Inside the steel drawer of a mobile robot lies a battery pack of 9.5 kg, 170 mm wide and 115 mm high, which must not slide lengthwise. This part stands at each end of it on the drawer's flat floor, with its face 5.5 mm from the pack; a foam pad of 150 × 20 × 8 mm is squeezed into that gap. A collision at 0.8 m/s, taken up in 18 mm, drives the pack against it with 170 N. The pack is lifted out over it by hand, with 50 mm of headroom. Make 400 a year.

A simple angle is enough, folded from 1.5 mm galvanised sheet with one bend. It is 150 mm long, as long as the pad that it backs. The upright leg is 26 mm high: the 20 mm pad fits on it with room for the bend below, and the pack has to rise only half of its headroom to clear it.

The 20 mm foot points away from the pack, which leaves the pack's floor flat and gives spot welds a place on the drawer. Welds need no screw heads under a drawer that slides on its bottom.

With the collision's 170 N at the middle of the pad, the leg bends over about 13.5 mm. On a section of 150 × 1.5 mm that is 41 MPa, well below the sheet's yield.

The part in build123d (millimetres):

```python
"""Battery stop."""

from build123d import *

SHEET = 1.5
PAD = (150, 20, 8)
END_STOP = (20, 26)


def folded(points, t):
    """Section of folded sheet: the metal lies to the left of the line through the points."""
    points = [Vector(*p) for p in points]
    ways = [(b - a).normalized() for a, b in zip(points, points[1:])]
    lefts = [Vector(-w.Y, w.X) for w in ways]
    mitres = [lefts[0], *((a + b) / (1 + a.dot(b)) for a, b in zip(lefts, lefts[1:])), lefts[-1]]
    other = [p + m * t for p, m in zip(points, mitres)]
    turns_left = [a.cross(b).Z > 0 for a, b in zip(ways, ways[1:])]
    with BuildSketch() as section:
        with BuildLine():
            FilletPolyline(*points, radius=[2 * t if left else t for left in turns_left])
            FilletPolyline(*other, radius=[t if left else 2 * t for left in turns_left])
            Line(points[0], other[0])
            Line(points[-1], other[-1])
        make_face()
    return section.sketch


with BuildPart() as stop:
    extrude(Plane.YZ * folded([(0, END_STOP[1]), (0, 0), (END_STOP[0], 0)], SHEET), PAD[0] / 2, both=True)

result = stop.part
```
